Two folding propeller blades must be held to the top of a lift motor.

- Datum: the motor's flat top, 138 mm across. A shaft head, 28 mm wide and 4 mm high, stands in its middle and centres the part. Four M5 threads lie at ±15 × ±15 mm.
- The blades pivot 50 mm either side of the axis. Each root is 14 mm thick with a 1 mm washer on both faces, 44 mm wide, and round about its pivot.
- A 6.5 mm cap plate closes over the blades.
- Each pivot is a shoulder screw put in from above: shoulder 10 × 30 mm, then 13 mm of M8 end with washer and nut. The shoulder must stand 1 mm out below.
- Blades fold 90° either way and should stop soon after.
- Loads: 6.6 kN pull a blade, 35 N·m, 490 N lift.
- 1,200 a year.

The shoulder screw sets the stack. Its 30 mm, less 6.5 for the cap, 16 for root and washers and 1 standing out, leaves a 6.5 mm lug. The lug's underside lies 15 mm above the motor, so the screw's tip clears the motor's top by 1 mm.

Lug and cap share the pull. That is 3.3 kN on (44 − 10) × 6.5 mm, or about 15 MPa. I still take 7075-T6, because this piece is loaded afresh at every start and holes concentrate stress.

The lug bar is 44 mm wide with round ends, matching the roots. A 53 × 44 mm pillar rises between the blades to carry the cap. The round roots pass it with 1.5 mm to spare, and it stops a blade just past 90°.

A 28 mm register, 5 mm deep, centres the hub on the shaft head without bottoming. It is milled from both sides and anodised.

The part in CadQuery (millimetres):

```python
"""Rotor hub. The motor's flat top lies at z = 53."""

import cadquery as cq

CLEAR = {3: 3.4, 4: 4.5, 5: 5.5, 6: 6.6, 8: 9.0}  # ISO 273 medium
BELL_TOP = 53
SHAFT_HEAD = (28, 4)
HUB_BAR_Z, HUB_T, HUB_W, HUB_SCREW, PILLAR_L, BLADE_PIVOT = 68, 6.5, 44, 15, 53, 50
BLADE_ROOT = 14
BLADE_WASHER = (36, 1)
BOLT_SHOULDER = (10, 30)
BOLT_PLAY = 0.03
HUB_PLATE_Z = HUB_BAR_Z + HUB_T + BLADE_ROOT + 2 * BLADE_WASHER[1]


def hub_bar(z):
    """The outline that hub and hub plate share, with its holes."""
    return (
        cq.Workplane("XY", origin=(0, 0, z))
        .slot2D(2 * BLADE_PIVOT + HUB_W, HUB_W)
        .pushPoints([(-BLADE_PIVOT, 0), (BLADE_PIVOT, 0)])
        .circle((BOLT_SHOULDER[0] + BOLT_PLAY) / 2)
    )


hub = (
    cq.Workplane("XY", origin=(0, 0, BELL_TOP))
    .rect(PILLAR_L, HUB_W)  # the blades' stop
    .extrude(HUB_PLATE_Z - BELL_TOP)
    .edges("|Z")
    .fillet(6)
    .union(hub_bar(HUB_BAR_Z).extrude(HUB_T))
    .faces("<Z")
    .workplane(origin=(0, 0, BELL_TOP))
    .cboreHole(22, SHAFT_HEAD[0], SHAFT_HEAD[1] + 1)
    .faces("<Z")
    .workplane(origin=(0, 0, BELL_TOP))
    .rarray(2 * HUB_SCREW, 2 * HUB_SCREW, 2, 2)
    .hole(CLEAR[5])
)

result = hub
```
